Under a drone's belly hangs a small box that holds the gimbal's control board and, below it, the pan motor with the whole camera. You are designing the box; a carrier plate closes it from above. Datum: the plate's underside, centred on the pan axis, z up.

Carrier: 40 x 52 mm, corners R9. Four 2.2 x 6.5 mm thread-forming screws at (±12, ±19), their heads seated at z = −5.4, pass through its posts, which end at z = −6.5 and clamp the board.

Board: 35 x 47 x 1 mm, corners R6, plugs on both faces. An 8 mm hole in its middle passes the slip ring.

Pan motor: its 28 mm foot meets the box at z = −14, with two M2 x 5 screws from inside at x = ±8.5. The centre bore is 9 mm. The motor's plug, 9 mm wide, must pass near its rear edge.

Slip ring: 6.5 mm across, 11 mm long, standing on the axis from z = −14 up.

In a hard landing the load reaches 13 N downward. Visible, outdoors, dry; 60,000 a year.

An open-topped tray does the job: it draws straight off one core and needs no slides. PC-ABS takes paint and is stiff enough for 13 N spread over four screws.

The walls are 1.6 mm, with 2° of draft and a 3 mm radius round the lower edge. At the board's height they leave about 0.6 mm to its edges and 0.4 mm at its corners. The floor is 2 mm, because the motor hangs from it; an M2 x 5 screw then has 3 mm left for the motor's foot.

Four 5 mm bosses rise from the floor to z = −7.5, just under the board. The carrier's screws pass through the board into them, so the same four screws close the box and clamp the board.

Below the floor, a spigot 8.9 mm across and 1 mm high enters the motor's bore and centres it on the pan axis. The slip ring stands in a 6.6 mm hole through it. A slot of 9.2 x 4 mm behind passes the motor's plug.

The model, in CadQuery:

```python
"""Gimbal housing."""

import math
import cadquery as cq

SIDES = (1, -1)
DRAFT, LEAD_IN = 1, 0.3
SCREW_PILOT = 1.75
BOSS_D = 5
M2_CLEAR = 2.4
WALL = 1.6
HOUSING, HOUSING_SCREWS, GIMBAL_BOARD = (20, 26, 14), [(s * 12, t * 19) for s in SIDES for t in SIDES], (35, 47, 1)
SERVO_D = 28
SERVO_SCREW_R = 8.5
YOKE_T = 2
SERVO_PILOT = (8.9, 6.6, 1)


def tan(degrees):
    return math.tan(math.radians(degrees))


def block(wide, long, high, r, draft=DRAFT):
    """A pad or pocket, wide and long each way at z = 0, with corner radius r, that narrows downward."""
    less = high * tan(draft)
    top = cq.Sketch().rect(2 * wide, 2 * long).vertices().fillet(r)
    bottom = cq.Sketch().rect(2 * (wide - less), 2 * (long - less)).vertices().fillet(r - less)
    return cq.Workplane("XY").placeSketch(top, bottom.moved(cq.Location(cq.Vector(0, 0, -high)))).loft(ruled=True)


SLIP_RING = (6.5, 11)
BOARD_DROP = 6.5


def servo_pilot(z):
    """The spigot that enters a gimbal motor's base, under z."""
    outer, inner, high = SERVO_PILOT
    return (
        cq.Workplane("XY", origin=(0, 0, z))
        .circle(outer / 2)
        .extrude(-high)
        .faces("<Z")
        .edges()
        .chamfer(LEAD_IN)
        .faces("<Z")
        .workplane()
        .hole(inner)
    )


wide, long, deep = HOUSING
housing = block(wide, long, deep, 9, 2).faces("<Z").edges().fillet(3)
housing = housing.cut(block(wide - WALL, long - WALL, deep - YOKE_T, 9 - WALL, 2))

boss_top = -BOARD_DROP - GIMBAL_BOARD[2]
bosses = (
    cq.Workplane("XY", origin=(0, 0, boss_top))
    .workplane(invert=True)
    .pushPoints(HOUSING_SCREWS)
    .circle(BOSS_D / 2)
    .extrude(boss_top + deep - 1, taper=-DRAFT)
)
pilots = cq.Workplane("XY").pushPoints(HOUSING_SCREWS).circle(SCREW_PILOT / 2).extrude(1.4 - deep)
housing = housing.union(bosses).cut(pilots)

slip_ring = cq.Workplane("XY").circle((SLIP_RING[0] + 0.1) / 2).extrude(-deep)
servo_screws = (
    cq.Workplane("XY")
    .pushPoints([(s * SERVO_SCREW_R, 0) for s in SIDES])
    .circle(M2_CLEAR / 2)
    .extrude(-deep)
)
housing = housing.cut(slip_ring).cut(servo_screws)

# The pan motor's spigot, and the slot that passes its plug
plug_slot = (
    cq.Workplane("XY", origin=(0, SERVO_D / 2 - 2, 0))
    .placeSketch(cq.Sketch().rect(9.2, 4).vertices().fillet(1))
    .extrude(-deep)
)
housing = housing.union(servo_pilot(-deep)).cut(plug_slot)

result = housing
```
